A battery box of about 2.5 kg hangs beside the turret of a welding robot, bolted to a bracket at one end. It needs a second support to the turret's flat deck, good for 25 N in any direction. The deck has two M6 threads 30 mm apart; take their midpoint and the deck's top as datum. The box's side wall runs parallel to the line of those threads, 15 mm away. It carries two M5 nuts 42 mm above the deck: seen from the threads, one is 10 mm to the right of the midpoint and the other 68 mm to the left. The box's lid comes down outside the same wall to 63.5 mm above the deck and must still lift off. 1,500 a year, in a dusty shop with weld spatter.

Two faces at right angles, one on the deck and one on the box wall, make this a single-bend bracket. I cut it by laser from 3 mm DC01, bend it to a 3 mm inside radius and powder coat it.

The 44 mm wide foot turns away from the box, so its screws can be reached from above. If the stay alone took 25 N sideways at 42 mm height, the foot's bend would see 25 × 42/(44 × 3²/6) = 16 MPa.

The bracket at the other end already sets the box's height. The two M5 holes are therefore upright slots, 5.5 by 8 mm, which give 3 mm of height for the errors of casting and bends. The plate stops 55 mm above the deck, 8.5 mm below the lid. Its lower edge slopes up toward the far screw.

CAD program (CadQuery, mm):

```python
"""Battery stay, drawn with its plate lying flat: x along the box wall, y up, z from the wall toward the deck's threads.

The brief's datum lies at (-110, 375, 15). DECK_TOP, STAY_SCREWS and BATTERY_AT are in the turret's axes: x forward, y toward the box,
z up from the floor.
"""

import math
import cadquery as cq

CLEARANCE = {3: 3.4, 4: 4.5, 5: 5.5, 6: 6.6, 8: 9, 16: 17.5}

DECK_TOP = 375
STAY_SCREWS = [(-125, 0.5), (-95, 0.5)]
THIN = 1.5
THICK = 3
BATTERY_AT, BATTERY_BOX = (-70, 66, 402), (188, 104, 128.5)  # the middle of its lower front edge; length, width, height
TRAY_SIDE, TRAY_SIDE_SCREWS = BATTERY_BOX[1] / 2 - THIN, [(-30, 15), (-108, 15)]
STAY_Y, STAY_FOOT = BATTERY_AT[1] - TRAY_SIDE, [(-132, DECK_TOP + 2 * THICK), (-88, DECK_TOP + 2 * THICK)]

# The plate, with its rounded corners
plate = (
    cq.Workplane("XY")
    .polyline([*STAY_FOOT, (-88, 430), (-190, 430), (-190, 405), (-132, 386)])
    .close()
    .extrude(THICK)
    .edges("|Z and (>Y or <X)")
    .fillet(5)
    .edges(cq.selectors.NearestToPointSelector((-132, 386, THICK / 2)))
    .fillet(3)
)
slots = (
    cq.Workplane("XY")
    .pushPoints([(BATTERY_AT[0] + x, BATTERY_AT[2] + z) for x, z in TRAY_SIDE_SCREWS])
    .rect(CLEARANCE[5], 8)
    .extrude(THICK)
    .edges("|Z")
    .fillet(2)
)

# The foot: a bend of inside radius THICK, and a square flange 18 long
bend_y, bend_z = STAY_FOOT[0][1], 2 * THICK
top = bend_z + 18
c = math.sqrt(0.5)
foot = (
    cq.Workplane("YZ", origin=(STAY_FOOT[0][0], 0, 0))
    .moveTo(bend_y, 0)
    .lineTo(bend_y, THICK)
    .threePointArc((bend_y - THICK * c, bend_z - THICK * c), (bend_y - THICK, bend_z))
    .lineTo(DECK_TOP + THICK, top)
    .lineTo(DECK_TOP, top)
    .lineTo(DECK_TOP, bend_z)
    .threePointArc((bend_y - 2 * THICK * c, bend_z - 2 * THICK * c), (bend_y, 0))
    .close()
    .extrude(44)
    .edges("|Y and >Z")
    .fillet(4)
)
screw_holes = (
    cq.Workplane("XZ", origin=(0, DECK_TOP + THICK, 0))
    .pushPoints([(x, STAY_Y - y) for x, y in STAY_SCREWS])
    .circle(CLEARANCE[6] / 2)
    .extrude(THICK)
)

result = plate.cut(slots).union(foot.cut(screw_holes))
```
